- Needed: a spacer that sets the pitch and height of 14 magnets while they are bonded into a motor's rotor, and stays there. 60,000 a year.
- Rotor ring: bore 26 mm. The rotor's end cap has a flat face 2.4 mm above the magnets' upper ends.
- Magnets: arcs 12 mm long, from radius 11.25 to 12.95, each covering 20 degrees, evenly spaced.
- Inside them the stator turns relative to the cage, at radius 11.
- Speed 8,000 rpm. The windings beside it run hot, to about 100 °C.
- It must not disturb the magnetic field.

Fourteen magnets at 25.7 degrees leave gaps of about 1.1 mm at their inner edges. Placing them by eye would leave the rotor uneven, and they pull on each other while the adhesive sets. A moulded comb settles both pitch and height. PA6-GF30 is non-magnetic and stands the heat.

A ring of 25.9 mm outside and 22.8 inside, 2.4 mm high, fills the space between cap and magnets, so they stop against it at the right height. Fourteen ribs, 1.05 mm wide, hang from it into the gaps. They are 8 mm long: enough to guide a 12 mm magnet, and easier to fill and eject than full-length ones. They taper slightly and have chamfered tips that lead the magnets in.

The ribs stay outside radius 11.4, clear of the stator. Two flats, 25 mm apart, keep the gate's stub inside the bore, and the second flat balances the first.

The model, in FreeCAD:

```python
"""Magnet cage. Its ring lies against the cap and stops the magnets at z = 0; its ribs space them."""

import math

import FreeCAD as App
import Part
from FreeCAD import Vector

STATOR_Z = 7
STACK = 12
TUBE_TOP = STATOR_Z + STACK
POLES = 14
MAGNET_ANGLE = 20
CAGE_D, CAGE_FLATS, CAGE_BORE, CAGE_RIB_W, CAGE_RIB_L = 25.9, 25, 22.8, 1.05, 8
CAP_UNDER_Z = 21.4


def make_tube(outside, bore, length):
    return Part.makeCylinder(outside / 2, length).cut(Part.makeCylinder(bore / 2, length))


def rib_outline(inset, z):
    x = (CAGE_D + CAGE_BORE) / 4
    dx = ((CAGE_D - CAGE_BORE) / 2 - 0.1) / 2 - inset
    dy = CAGE_RIB_W / 2 - inset
    return Part.makePolygon([
        Vector(x - dx, -dy, z),
        Vector(x + dx, -dy, z),
        Vector(x + dx, dy, z),
        Vector(x - dx, dy, z),
        Vector(x - dx, -dy, z),
    ])


cage = make_tube(CAGE_D, CAGE_BORE, CAP_UNDER_Z - TUBE_TOP)

taper = CAGE_RIB_L * math.tan(math.radians(0.6))
rib = Part.makeLoft([rib_outline(0, 0), rib_outline(taper, -CAGE_RIB_L)], True, True)
ribs = [
    rib.rotated(Vector(0, 0, 0), Vector(0, 0, 1), MAGNET_ANGLE / 2 + 180 / POLES + i * 360 / POLES)
    for i in range(POLES)
]
cage = cage.multiFuse(ribs)

# one flat takes the gate, the other balances it
flats = Part.makeBox(
    CAGE_FLATS, CAGE_D + 1, 3 * CAGE_RIB_L,
    Vector(-CAGE_FLATS / 2, -(CAGE_D + 1) / 2, -3 * CAGE_RIB_L / 2),
)
cage = cage.common(flats).removeSplitter()

rib_ends = [e for e in cage.Edges if e.CenterOfMass.z < -CAGE_RIB_L + 0.01]
cage = cage.makeChamfer(0.25, rib_ends)

result = cage
Part.show(result)
```
